Design the link between a manipulator's upright slew axis and its shoulder. Datum: slew axis, midway between base plates 110 mm apart; x forward, y to port.

- Slew pin and level shoulder pin (x 100, z 33): 20 mm, in flanged bushes 24 outside, 10 long, flange 1.8. The arm's plates stand 86 apart.
- Slew cylinder: eye 24.6 wide, 18 in radius, at z 0, on a 20 mm pin at (−38, 38) for the port arm, (−38, −38) for starboard.
- Shoulder cylinder: tail 48.6 wide, 22.5 in radius, on a 20 mm pin at x 88, z −37 for the port arm, x 118, z −35 for starboard.

Stalled, each cylinder pushes 12.9 kN or pulls 9.7 kN. The link slews through 127°; stay within 115 mm of the axis behind it. Sea water. Twelve a year, half for each arm.

Two forked joints cross in one piece, and the two arms differ only in pin places. I give the link a lever on each side and both tail holes, so one part serves both arms and one set-up makes all twelve.

It is milled from a 6061-T6 block from four sides, with pin holes reamed in line, then hard anodised.

- **Height:** 106 mm, or 109.6 over the bush flanges, between plates 110 apart. Width at the shoulder is 82 mm, or 85.6 in 86.
- **Slew fork:** a level slot 25 mm high takes the cylinder's eye and leaves 40.5 mm of metal above and below.
- **Shoulder fork:** an upright slot 49 mm wide leaves cheeks of 16.5 mm. At 12.9 kN the tail pin bears 12,900 / (2 × 16.5 × 20) = 20 MPa.
- **Pins:** 5 mm cross holes take set screws that hold the cylinder pins.

CAD program (build123d, mm):

```python
"""Slew link. z along the slew axis, 0 on the slew cylinder; a lever on each side and two anchor holes let it serve both arms."""

import math
from build123d import *

BED_Z = 28
PIN = 20
BUSH_D = 24
ARM_T = 12
HUB_W = 82
SLEW_GAP = 110
SHOULDER_Z, SHOULDER_U, ANCHORS = BED_Z + 100, 100, [(-12, -70), (18, -68)]  # the shoulder cylinder's tail: port, starboard
SLEW_Z = BED_Z + ARM_T + SLEW_GAP / 2
SLEW_LEVER = 54
SLEW_LEVER_ANGLE = 135
BARREL = 45
EYE_W = 21
UP = (0, 0, 1)
DOWN = (0, 0, -1)
ASTERN = (-1, 0, 0)
TO_PORT = (0, 1, 0)
SIDES = (-1, 1)
BELOW = (Align.CENTER, Align.CENTER, Align.MAX)


def polar(r, angle):
    return r * math.cos(math.radians(angle)), r * math.sin(math.radians(angle))


def facing(x, y, z, way=UP):
    """A place whose z points along way."""
    return Plane((x, y, z), x_dir=(0, 1, 0) if abs(way[0]) > 0.999 else Vector(1, 0, 0) - Vector(way) * way[0], z_dir=way).location


def outline(*corners):
    """A closed outline through (x, y) or (x, y, corner radius)."""
    if sum(a[0] * b[1] - b[0] * a[1] for a, b in zip(corners, corners[1:] + corners[:1])) < 0:
        corners = corners[::-1]
    with BuildSketch() as sketch:
        Polygon(*[c[:2] for c in corners], align=None)
        for c in corners:
            if len(c) > 2:
                fillet(sketch.vertices().sort_by_distance((c[0], c[1], 0))[0], c[2])
    return sketch.sketch


def drill(d, depth, *places):
    with Locations(*places):
        Cylinder(d / 2, depth, align=BELOW, mode=Mode.SUBTRACT)


EYE_FORK, TAIL_FORK = EYE_W + 4, BARREL + 4
LINK_H = SLEW_GAP - 4
LINK_SHOULDER = (SHOULDER_U, SHOULDER_Z - SLEW_Z)
LINK_ANCHORS = [(LINK_SHOULDER[0] + u, LINK_SHOULDER[1] + v) for u, v in ANCHORS]
LINK_NOSE = LINK_ANCHORS[1][0] + 18
LEVER_AT = polar(SLEW_LEVER, SLEW_LEVER_ANGLE)
LEVER_SET_Z = 28

half, top, (u, v) = HUB_W / 2, LINK_H / 2, LEVER_AT
with BuildPart() as part:
    rear = [(LINK_NOSE, half), (18, half, 20), (u + 2, v + 18, 20), (u - 17, v + 12, 14)]
    extrude(outline(*rear, *[(c[0], -c[1], *c[2:]) for c in rear[::-1]]), top, both=True)
    extrude(Plane.XZ * outline((-70, -top), (LINK_NOSE, -top, 15), (LINK_NOSE, -25, 15), (SHOULDER_U + 20, 15, 30), (SHOULDER_U + 20, top, 19), (-70, top)), 70, both=True, mode=Mode.INTERSECT)
    extrude(outline((60, -TAIL_FORK / 2, 9), (140, -TAIL_FORK / 2), (140, TAIL_FORK / 2), (60, TAIL_FORK / 2, 9)), top, both=True, mode=Mode.SUBTRACT)
    extrude(Plane.XZ * outline((-70, -EYE_FORK / 2), (34, -EYE_FORK / 2, 9), (34, EYE_FORK / 2, 9), (-70, EYE_FORK / 2)), 70, both=True, mode=Mode.SUBTRACT)
    drill(BUSH_D, LINK_H, (0, 0, top))
    drill(PIN, LINK_H, *[(u, s * v, top) for s in SIDES])
    drill(BUSH_D, HUB_W, facing(LINK_SHOULDER[0], half, LINK_SHOULDER[1], TO_PORT))
    drill(PIN, HUB_W, *[facing(x, half, z, TO_PORT) for x, z in LINK_ANCHORS])
    drill(5, 17, *[facing(u - 17, s * v, LEVER_SET_Z, ASTERN) for s in SIDES], *[facing(x, half - 8, -top, DOWN) for x, _ in LINK_ANCHORS])

result = part.part
```
